Desk plinths are rectangular frames under a flat cap. Design their long member; the short cross-members stand on the floor glides, so this one spans between them. Measure in mm from its middle and its lower edge.

- Cross-members: faces 621 apart, 75 high. Each meets an end with two 8 mm dowels, 30 long with 10 of that in the cross-member, at heights 21.5 and 53.5.
- Cap above, at 75: held by two angle brackets on the inner face, 170.5 either side of the middle, each with a 4.2 x 13 tapping screw 13 below the cap.
- In the wide plinth, a bracket also ties each end to its cross-member, with the same size of screw 13 from the end at height 37.5. The narrow plinth has no room for these.
- Up to 800 N may press on the upper edge at mid-span.
- Indoors, outer face seen.
- Two in each of two plinths per desk: 48,000 a year.

The rail is a beam 621 mm long. With 800 N at mid-span the moment is 800 x 621 / 4 = 124 Nm. A section 75 x 15 mm has a modulus of 14,060 mm³, so the stress is 8.8 MPa, which MDF can take. No hole lies at mid-span.

It is 75 mm high, level with the cross-members, so the cap rests on all four pieces. At 15 mm thick, the 8 mm dowel holes in the ends keep 3.5 mm of board on either side. They are 21 mm deep.

All bracket pilots are in the inner face and 12 mm deep, so the outer face stays whole. I bore the end-bracket pilots in every rail, although the narrow plinth leaves them empty. One part number then serves both plinths. The pattern is symmetrical, so the rail has no left or right end. It is ripped, cut to length, bored and painted.

CAD program (CadQuery, mm):

```python
"""Long plinth rail."""

import cadquery as cq

T = 15
PLINTH_H, CAP_LIP = 75, 2
LEDGE, FRONT_LEDGE = 20, 25  # a cap stands out beyond its panels
MAIN_D = 595
FLOOR_L = FRONT_LEDGE + MAIN_D + T + LEDGE
GRID = 32
BRACKET_IN = 140
DOWEL_D, DOWEL_L, DOWEL_OUT = 8, 30, 10
PILOT = {3.5: 2.5, 4: 2.8, 4.2: 3, 4.8: 3.5, 5: 3.5}  # drill for each screw size
BRACKET_SCREW = (4.2, 13)
FACE_DEEP = 12  # blind holes in the face of a carcass panel
SCREW_AT = 13


def rail_length(cap_length):
    return cap_length - 2 * (CAP_LIP + T)


length = rail_length(FLOOR_L)
dowel_deep = DOWEL_L - DOWEL_OUT + 1

# brackets to the cap, brackets to the cross-members
to_cap = [(s * (length / 2 - BRACKET_IN), PLINTH_H - SCREW_AT) for s in (-1, 1)]
to_fronts = [(s * (length / 2 - SCREW_AT), PLINTH_H / 2) for s in (-1, 1)]

rail = (
    cq.Workplane("XY")
    .box(length, T, PLINTH_H, centered=(True, True, False))
    # the dowels of each end
    .copyWorkplane(cq.Workplane("ZY", origin=(-length / 2, 0, PLINTH_H / 2)))
    .pushPoints([(-GRID / 2, 0), (GRID / 2, 0)])
    .hole(DOWEL_D, dowel_deep)
    .copyWorkplane(cq.Workplane("YZ", origin=(length / 2, 0, PLINTH_H / 2)))
    .pushPoints([(0, -GRID / 2), (0, GRID / 2)])
    .hole(DOWEL_D, dowel_deep)
    # bracket pilots
    .copyWorkplane(cq.Workplane("XZ", origin=(0, -T / 2, 0)))
    .pushPoints(to_cap + to_fronts)
    .hole(PILOT[BRACKET_SCREW[0]], FACE_DEEP)
)

result = rail
```
